We need the plain bearing for the joint that lets a carrier's rear frame roll 12° each way against its front. A ground steel journal, 200 mm in diameter, turns in a welded housing 280 mm long with a 220 mm bore. One bearing sits in each end of the housing.

Datum is the housing's end face. A steel thrust face stands 10 mm outside it; at one end it meets the journal in an R10 fillet. An 8 mm dowel stands 7 mm out of the end face, 118 mm from the axis. A rubber dirt ring of 250 mm inside diameter lies in the 10 mm gap.

Design loads are 255 kN across the axis, when the steering stalls, and 82 kN along it. Grease is pumped into the space between the bearings. Motion is slow, in mud and dust. Make 24 a year.

Slow rocking under high load, with grease, suits phosphor bronze. The bush is turned from cast tube, with bore and seat cut in one chucking so that they run true.

The seat is 220.08 mm for a press fit. The bore is 200.3, and pressing closes it a little. About 74 mm of straight bore carries 255 kN at 255,000 / (200 x 74) = 17 MPa.

The flange takes the end load at about 7.8 MPa. It is 9.8 mm thick, which leaves 0.2 mm in the gap, and its 250 mm rim carries the dirt ring. A 10 mm chamfer at the bore's mouth clears the journal's fillet, so the same bush serves both ends.

Eight broached grooves, 5 wide and 1.5 deep, run right through. They lead grease from the inner space along the bore and out at the chamfer, to the thrust face. An 8.5 mm hole in the flange drops over the dowel and stops the bush turning.

The part in OpenSCAD (millimetres):

```openscad
// Roll bush.

$fn = 360;

JOURNAL_D = 200;
JOURNAL_FILLET = 10;
BUSH_D = 220;
BUSH_L = 80;
BUSH_FLANGE_D = 250;
BUSH_FLANGE_T = 9.8;
GREASE_GROOVES = 8;
GREASE_GROOVE = [5, 1.5];
BUSH_PLAY = 0.3;
BUSH_DOWEL = [8, 20];
BUSH_DOWEL_R = 118;
PRESS = 0.04;
eps = 0.1;

inner = (JOURNAL_D + BUSH_PLAY) / 2;
outer = BUSH_D / 2 + PRESS;
end = 5 - BUSH_L;

// The rim of a turned section, with both edges broken.
function disc(diameter, z0, z1, edge = 0.5) = [
    [diameter / 2 - edge, z0],
    [diameter / 2, z0 + edge],
    [diameter / 2, z1 - edge],
    [diameter / 2 - edge, z1]
];

// The grooves lead grease along the bore and on to the thrust face.
module grease_grooves() {
    width = GREASE_GROOVE[0];
    depth = GREASE_GROOVE[1];
    for (k = [0 : GREASE_GROOVES - 1])
        rotate([0, 0, (k + 0.5) * 360 / GREASE_GROOVES])
            translate([inner, 0, 0])
                cube([2 * depth, width, 2 * BUSH_L], center = true);
}

module bush() {
    difference() {
        rotate_extrude()
            polygon(concat(
                [[inner + 1, end], [outer - 1, end], [outer, end + 2], [outer, 0]],
                disc(BUSH_FLANGE_D, 0, BUSH_FLANGE_T),
                [[inner + JOURNAL_FILLET, BUSH_FLANGE_T],
                 [inner, BUSH_FLANGE_T - JOURNAL_FILLET],
                 [inner, end + 1]]
            ));
        grease_grooves();
        // a dowel keeps it from turning
        translate([BUSH_DOWEL_R, 0, -eps])
            cylinder(d = BUSH_DOWEL[0] + 0.5, h = BUSH_FLANGE_T + 2 * eps);
    }
}

bush();
```
